The waist of a palletizing robot is driven through a gear on the hollow input of its reducer.

- Mating pinion: 34 teeth, module 2.5, 20° pressure angle, 29 mm wide, 212.5 mm from the reducer's axis.
- Required ratio: 4 to 1.
- Seat: a flange 170 mm across with six M8 threads on a 150 mm circle, and a spigot of 120.03 mm that runs on through the gear.
- A spacer ring, 130 mm outside, rests on the gear's upper face round that spigot.
- Chamber: 354 mm across, with its roof 29 mm above the seat.
- Pinion torque peaks at 70 N m, and the pinion turns at up to 2,990 rpm, reversing at every cycle.
- It runs in grease.
- Play at the teeth counts: the reducer divides it by 35, and the tool is 3,157 mm from the axis.
- 300 gears a year.

Four times 34 gives 136 teeth, a pitch circle of 340 mm and a tip circle of 345 mm, inside the 354 mm chamber. At 22 mm wide the gear stays 7 mm under the roof. The peak tooth force is 70 / 0.0425 = 1,650 N, or about 67 MPa at the tooth's root, so strength is easy.

Speed and wear decide the rest. The mesh runs at 13.3 m/s and reverses constantly. I therefore hob the teeth in 42CrMo4, harden them, and grind flanks, faces and bore afterwards to remove the distortion. Both gears' teeth are 0.15 mm thin. The 0.3 mm of play is 0.3 / 170 / 35 × 3,157 = 0.16 mm at the tool.

The bore of 120.08 mm centres the gear on the spigot. The screw heads sink into 9 mm seats, clear of the spacer. Six 60 mm windows take out nearly 3 kg that the motor would otherwise have to accelerate.

The model, in FreeCAD:

```python
"""Centre gear."""

import math
import FreeCAD as App
import Part
from FreeCAD import Vector

LEAD_IN = 0.8
SLIP = 0.04
MODULE = 2.5
GEAR_TEETH = 136
BACKLASH = 0.15
GEAR_WIDE = 22
GEAR_BOLTS = (150, 6)
INPUT_D = 120


def polar(radius, angle):
    return Vector(radius * math.cos(math.radians(angle)), radius * math.sin(math.radians(angle)), 0)


def circle_of(d, count, first=0):
    return [polar(d / 2, first + 360 * k / count) for k in range(count)]


def drilled(top, d, depth, spots):
    return [Part.makeCylinder(d / 2, depth, spot + Vector(0, 0, top - depth)) for spot in spots]


def clamping(top, depth, spots, d=8):
    """Holes by which a large piece is screwed to the mill's fixture"""
    return drilled(top, d, depth, spots)


def toothed(teeth):
    """The outline of an involute spur gear of 20 degrees."""
    pitch = MODULE * teeth / 2
    base, root, tip = pitch * math.cos(math.radians(20)), pitch - 1.25 * MODULE, pitch + MODULE

    def half_tooth(r):
        involute = [math.tan(a) - a for a in (math.radians(20), math.acos(min(base / r, 1)))]
        return math.degrees((math.pi * MODULE / 2 - BACKLASH) / (2 * pitch) + involute[0] - involute[1])

    edges = []
    for k in range(teeth):
        rising, falling, after = ([polar(r, 360 * (k + n) / teeth + way * half_tooth(r)) for r in (root, pitch, tip)] for n, way in ((0, -1), (0, 1), (1, -1)))
        edges += [Part.Arc(*rising).toShape(),
                  Part.LineSegment(rising[2], falling[2]).toShape(),
                  Part.Arc(*falling[::-1]).toShape(),
                  Part.LineSegment(falling[0], after[0]).toShape()]
    return Part.Face(Part.Wire(edges))


GEAR_WINDOWS = (60, circle_of(236, 6, 30))

gear = toothed(GEAR_TEETH).extrude(Vector(0, 0, GEAR_WIDE))

windows = drilled(GEAR_WIDE, GEAR_WINDOWS[0], GEAR_WIDE, GEAR_WINDOWS[1])
screw_seats = drilled(GEAR_WIDE, 14, 9, circle_of(*GEAR_BOLTS))
screws = drilled(GEAR_WIDE - 9, 9, GEAR_WIDE - 9, circle_of(*GEAR_BOLTS))

pilot_r = INPUT_D / 2 + SLIP
pilot = [Part.makeCylinder(pilot_r, GEAR_WIDE - LEAD_IN),
         Part.makeCone(pilot_r, pilot_r + LEAD_IN, LEAD_IN, Vector(0, 0, GEAR_WIDE - LEAD_IN))]

clamps = clamping(GEAR_WIDE, GEAR_WIDE, circle_of(260, 3))

result = gear.cut(windows + screw_seats + screws + pilot + clamps)
Part.show(result)
```
